Design the current-carrying half of a jaw that grips one blade of a plug-in electricity meter. It carries 320 A from the blade to a 4 mm copper foot.

Datums are the face that the blade lies on and the top of the foot. The blade is 19 mm wide and 2.4 thick, and slides in from the front. A steel moving jaw, 24.2 mm wide overall, presses it on with up to 200 N. That jaw turns on a cross pin 6.7 mm out from the face and 35 above the foot. The pin is 4 mm thick, with one end reduced to 3. A spring of 14 mm diameter pushes between the two jaws, 9.5 above the foot. It is 15.7 mm long when shut, and the moving jaw's seat for it is then 14.2 mm from the face.

The foot has a through slot 30.2 mm wide, from 2.6 behind the face to 2.8 in front, with 4.6 mm radii at its rear corners. A shield lies 70.5 mm above the foot. We make 60,000 a year.

The same piece must conduct and hold a pin across the moving jaw, so I fold a channel from 2.5 mm copper, 30 mm wide outside and 25 inside. That leaves 0.4 mm on each side of the moving jaw. A progressive die suits 60,000 a year. Beside the pin holes about 108 mm² remains, so 3.0 A/mm².

Web and corners go 3.8 mm down into the foot's slot with 0.1 mm all round for brazing, and the side walls stand on the foot. This tenon has only 81 mm², or 3.9 A/mm², over a very short length.

The spring needs 15.7 mm and has 14.2, so its seat is half-sheared 1.5 mm into the web. It is 14.5 mm across, which also keeps the spring in place. One wall has a 4.1 mm hole for the pin and the other 3.1 mm. The mouth is ground back 1.5 mm at 20 degrees to lead the blade in. Tin protects the contact face.

The part in CadQuery (millimetres):

```python
"""Fixed jaw.

The face that the blade lies on is at x = 35.3, and the top of the foot at z = 35; z points to the front, where the blade enters.
"""

from math import radians, tan
import cadquery as cq

BLOCK_H = 31
JAW, METER_BLADE = 36.5, 2.4  # ANSI C12.10 blades, 19 x 2.4, 73 apart
WEB_X = JAW - METER_BLADE / 2
JAW_T, JAW_R, JAW_W, JAW_TIP, WING_X = 2.5, 2, 30, 105, 47
JAW_FLAT, LEAD_IN, LEAD_ANGLE = JAW_W - 2 * (JAW_T + JAW_R), 1.5, 20
TENON_X = 38
TERMINAL_T = 4
DECK = BLOCK_H + TERMINAL_T
PIVOT_X, PIVOT_Z, PIVOT_D, PIVOT_SHANK = 42, 70, 4, 3
SPRING_D = 14
SPRING_Z = 44.5
SPRING_SEAT = (SPRING_D + 0.5, 1.5)


def channel_block(x0, width, radius):
    """A block from x0 to the wing edges, rounded along its two web corners."""
    return (
        cq.Workplane("XY", origin=(x0, 0, BLOCK_H + 0.2))
        .box(WING_X - x0, width, JAW_TIP - BLOCK_H - 0.2, centered=(False, True, False))
        .edges("|Z and <X")
        .fillet(radius)
    )


bevel = [(WEB_X, JAW_TIP - LEAD_IN / tan(radians(LEAD_ANGLE))), (WEB_X, JAW_TIP), (WEB_X - LEAD_IN, JAW_TIP)]

jaw = channel_block(WEB_X - JAW_T, JAW_W, JAW_R + JAW_T).cut(
    channel_block(WEB_X, JAW_W - 2 * JAW_T, JAW_R)
)

tenon = (
    cq.Workplane("XZ")
    .moveTo(TENON_X, BLOCK_H)
    .rect(WING_X - TENON_X, DECK - BLOCK_H, centered=False)
    .extrude(JAW_W, both=True)
)
wing_slope = (
    cq.Workplane("XZ")
    .polyline([(WING_X, PIVOT_Z + 5), (WING_X, JAW_TIP), (43, JAW_TIP)])
    .close()
    .extrude(JAW_W, both=True)
)
lead_in = cq.Workplane("XZ").polyline(bevel).close().extrude(JAW_FLAT / 2, both=True)
jaw = jaw.cut(tenon).cut(wing_slope).cut(lead_in)

# half-sheared spring seat
seat = cq.Workplane("YZ", origin=(WEB_X, 0, SPRING_Z)).circle(SPRING_SEAT[0] / 2).extrude(-SPRING_SEAT[1])
jaw = jaw.cut(seat).union(seat.translate((-JAW_T, 0, 0)))

pivot = cq.Workplane("XZ", origin=(PIVOT_X, 0, PIVOT_Z))
jaw = jaw.cut(pivot.circle(PIVOT_SHANK / 2 + 0.05).extrude(JAW_W, both=True))
jaw = jaw.cut(pivot.circle(PIVOT_D / 2 + 0.05).extrude(JAW_W))

result = jaw
```
